Needed: the seal round the fixed divider of a pneumatic vane drive, 20,000 a year. It stands still on the housing while the hub turns under it. Datum: shaft axis at the chamber's middle; the seal lies in one plane through the axis, on one side of it.

- Sealing faces: hub at radius 9, bore at radius 16, end walls at ±20, with corner radius 3 between bore and walls. The housing's halves meet in the bore 2.8 mm from the chamber's middle, in a shallow V 1 mm wide and 0.09 mm deep.
- Carrier: a hard plastic spine 4.4 mm wide, with its floor 1.5 mm back from all those faces, and a groove in it 2.4 mm wide and 0.6 mm deep.
- The hub's ends carry thin, soft ring lips. As fitted they slope from the hub to the end wall, 1.1 mm outward over 1.5 mm of length. The seal must meet them without a gap and without folding them.
- Up to 8 bar from either side; 0 to 60 °C, greased.
- The hub swings ±90 degrees.

The seal has to hold from both sides, so I don't use a lip but one closed, symmetrical bead. It is TPU of 80 Shore A, moulded over the spine and keyed in its groove.

The section is a triangle, 2.4 mm wide at the floor and 0.25 mm at the crest. A narrow crest keeps the sliding width on the hub small. The air doesn't press the bead on, so its squeeze has to do the work: the crest stands 0.35 mm past every face, 14% of the 2.45 mm height from the groove's floor. In the V of the bore's seam 0.26 mm of that is left, so the bead still presses on its bottom.

Where it meets the ring lips, the bead is bevelled to their slope at its foot. At the crest the bevel grows to 1.3 x 1.8 mm, so that it doesn't fold them. A tab 0.6 mm thick lies on the spine beside the bead, below the crest, and takes the gate away from the sealing line.

CAD program (CadQuery, mm):

```python
"""Divider seal. One closed bead round the spine: it stands still on bore and end walls, and slides on the hard hub."""

from math import radians, tan
import cadquery as cq

DRILL_POINT = 118
BORE_D, HUB_D, CHAMBER_L, CORNER_R = 32, 18, 40, 3
BORE_R = BORE_D / 2
HUB_R = HUB_D / 2
WALL_Z = CHAMBER_L / 2
SEAL_GATE_D = 1.1  # the gate is trimmed to a dimple, off the sealing faces
SPINE_T = 4.4
BEAD_SQUEEZE, BEAD_CREST, BEAD_W, BEAD_FOOT, GROOVE_DEPTH = 0.35, 0.25, 2.4, 1.5, 0.6
BEAD_BEVEL = (1.1, 1.5)  # across and along the chamber, the slope of a ring lip as fitted
CREST_BEVEL = (1.3, 1.8)  # longer at the crest, so that it doesn't fold the thin ring lips
TAB_X, TAB_W, TAB_T = SPINE_T / 2, 2.4, 0.6  # takes the bead's gate


def point_length(d, angle=DRILL_POINT):
    """Depth of a cone that is d wide at its mouth, here the gate's dimple."""
    return d / 2 / tan(radians(angle / 2))


BEAD_GATE = (TAB_X - SEAL_GATE_D / 2 - 0.1, BORE_R - BEAD_FOOT + TAB_T, 0)


def bead_outline(x, reach, bevel=BEAD_BEVEL):
    """The divider's seal at x: it reaches so far past hub, bore and end walls, and is bevelled where it meets the ring lips."""
    inner, outer, end = HUB_R - reach, BORE_R + reach, WALL_Z + reach
    r = CORNER_R + reach
    return (
        cq.Workplane("YZ", origin=(x, 0, 0))
        .moveTo(inner, end - bevel[1])
        .lineTo(inner + bevel[0], end)
        .lineTo(outer - r, end)
        .tangentArcPoint((r, -r))
        .lineTo(outer, r - end)
        .tangentArcPoint((-r, -r))
        .lineTo(inner + bevel[0], -end)
        .lineTo(inner, bevel[1] - end)
        .close()
    )


flank = ((BEAD_CREST / 2, BEAD_SQUEEZE, CREST_BEVEL), (BEAD_W / 2, -BEAD_FOOT, BEAD_BEVEL))
sections = [*[(-x, reach, bevel) for x, reach, bevel in reversed(flank)], *flank]
bead = cq.Solid.makeLoft([bead_outline(*section).val() for section in sections], True)

# The gate's tab lies on the spine, below the crest.
tab = cq.Workplane(origin=(0, BORE_R - BEAD_FOOT, 0)).box(TAB_X, TAB_T, TAB_W, centered=(False, False, True))
spine = bead_outline(0, -BEAD_FOOT - GROOVE_DEPTH).extrude(BEAD_W, both=True)
dimple = cq.Solid.makeCone(
    SEAL_GATE_D / 2, 0, point_length(SEAL_GATE_D), pnt=cq.Vector(*BEAD_GATE), dir=cq.Vector(0, -1, 0)
)

result = cq.Workplane(obj=bead).union(tab).cut(spine).cut(cq.Workplane(obj=dimple))
```
